A radio on a robot's deck gives off 7 W and sits under a plastic cover. This mount holds both and is the radio's only path for heat. 400 are needed a year.

All positions from the deck top, x aft, y across:
- Deck: 3 mm aluminium, with a 20 mm cable hole at (−8, 0) and M5 screws coming up at (−8, ±27).
- Radio: base 56 × 36 mm centred at (−8, 0), M4 threads at (−28, 0) and (12, 0), cable through the base.
- Cover: its floor rests at z = 30. Nut heads, 10 mm across and 1 mm high, stick out below it at the M5 screws.
- Locating pins, 10 mm, must stand at (−61.5, ±27) and reach z = 33.
- The cover's heel leaves room only ahead of a line from (31, 30) to (48, 11).
- Outdoors, wet; knocks on the cover.

Heat and shape decide this part. It has to be metal from radio to deck, with a sloping back and bosses inside, so I cast it in A356 as a shell open at the bottom. Investment casting holds 3 mm walls without a costly die for 400 a year.

Foot and top are faced flat and bedded in heat paste. The walls lose little: 7 W over 27 mm, through about 1,000 mm² at 150 W/m·K, is 1.3 K. With joints and deck I estimate 16 K, to be tested.

The top is 30 mm up and the rear slope stays 0.7 mm clear of the heel. Two columns, 11 mm across, take the M5 screws straight down to the deck. Recesses 10.5 mm wide and 1 mm deep swallow the nut heads, so the cover lies flat. The pins press into reamed bosses, 17 mm across and 12 mm high. Those are the thickest spots, so the metal is fed in there. A plain hollow would cut into both bosses and leave only 0.8 mm of metal behind each pin hole at the foot, too thin to press a pin into. So each boss keeps its full 17 mm inside the hollow too, running straight up into the front wall, and 3.5 mm stands all round the hole at the foot. A 20 mm hole passes the cable.

The part in CadQuery (millimetres):

```python
"""Pod seat."""

import cadquery as cq

SIDES = (-1, 1)
CLEAR = {3: 3.4, 4: 4.5, 5: 5.5, 6: 6.6, 8: 9, 10: 11}
RIVET_NUT = (7, 10, 9.8, 5.5)  # M5, as set: body, head, length and thread

POD_SCREWS = [(-8, s * 27) for s in SIDES]
POD_CABLE = 20


def mirrored(half):
    return half + [(x, -y) for x, y in half[::-1]]


POD_WALL = 3
SEAT_H = 30
SEAT_FOOT = (-59, 57)
SEAT_TOP = (-47, 30)
SEAT_W = 77
SEAT_BEVEL, SEAT_END, SEAT_BLEND = 4, 53, 1  # its front corners, the upright that cuts its rear slope short, and the blends inside
POD_PINS, POD_PIN, PIN_BOSS = [(-61.5, s * 27) for s in SIDES], (10, 32), (17, 12)
RADIO_SCREWS = [(POD_SCREWS[0][0] + s * 20, 0) for s in SIDES]


def seat_section(wall, z):
    front, rear = (foot + (top - foot) * z / SEAT_H for foot, top in zip(SEAT_FOOT, SEAT_TOP))
    half, bevel = SEAT_W / 2 - z / SEAT_H - wall, SEAT_BEVEL - 0.6 * wall
    return mirrored([(front + 1.1 * wall, half - bevel), (front + 1.1 * wall + bevel, half), (rear - 1.3 * wall, half)])


def seat_body(wall):
    """Its sides lean in by 1 mm."""
    height = SEAT_H - wall
    body = (
        cq.Workplane("XY")
        .polyline(seat_section(wall, 0))
        .close()
        .workplane(offset=height)
        .polyline(seat_section(wall, height))
        .close()
        .loft()
    )
    behind = cq.Workplane("YZ", origin=(SEAT_END - wall, 0, 0)).rect(2 * SEAT_W, 4 * SEAT_H).extrude(20)
    body = body.cut(behind)
    if wall:
        body = body.edges("not <Z").fillet(SEAT_BLEND)
    return body


SEAT_BOSS_R = 5.5


def seat_casting():
    under = SEAT_H - POD_WALL

    # it passes round the pin bosses, which run straight up into the front wall
    hollow = seat_body(POD_WALL).cut(
        cq.Workplane("XY").pushPoints(POD_PINS).circle(PIN_BOSS[0] / 2).extrude(PIN_BOSS[1])
    )

    pin_boss = cq.Solid.makeCone(PIN_BOSS[0] / 2, PIN_BOSS[0] / 2 - 0.4, PIN_BOSS[1])
    screw_boss = (
        cq.Workplane("XZ")
        .moveTo(0, 0)
        .lineTo(SEAT_BOSS_R, 0)
        .lineTo(SEAT_BOSS_R, under - SEAT_BLEND)
        .tangentArcPoint((SEAT_BOSS_R + SEAT_BLEND, under), relative=False)
        .lineTo(0, under)
        .close()
        .revolve(360, (0, 0, 0), (0, 1, 0))
        .val()
    )

    return (
        seat_body(0)
        .union(cq.Workplane("XY").pushPoints(POD_PINS).eachpoint(lambda loc: pin_boss.moved(loc)))
        .cut(hollow)
        .union(cq.Workplane("XY").pushPoints(POD_SCREWS).eachpoint(lambda loc: screw_boss.moved(loc)))
        .copyWorkplane(cq.Workplane("XY", origin=(0, 0, SEAT_H)))
        .pushPoints([(POD_SCREWS[0][0], 0)])
        .hole(POD_CABLE, POD_WALL)
    )


def make_pod_seat():
    top = cq.Workplane("XY", origin=(0, 0, SEAT_H))
    return (
        seat_casting()
        .copyWorkplane(top)
        .pushPoints(RADIO_SCREWS)
        .hole(CLEAR[4], POD_WALL)
        .copyWorkplane(top)
        .pushPoints(POD_SCREWS)
        .cboreHole(CLEAR[5], RIVET_NUT[1] + 0.5, 1, SEAT_H)
        .cut(cq.Workplane("XY").pushPoints(POD_PINS).circle(POD_PIN[0] / 2).extrude(PIN_BOSS[1]))
    )


result = make_pod_seat()
```
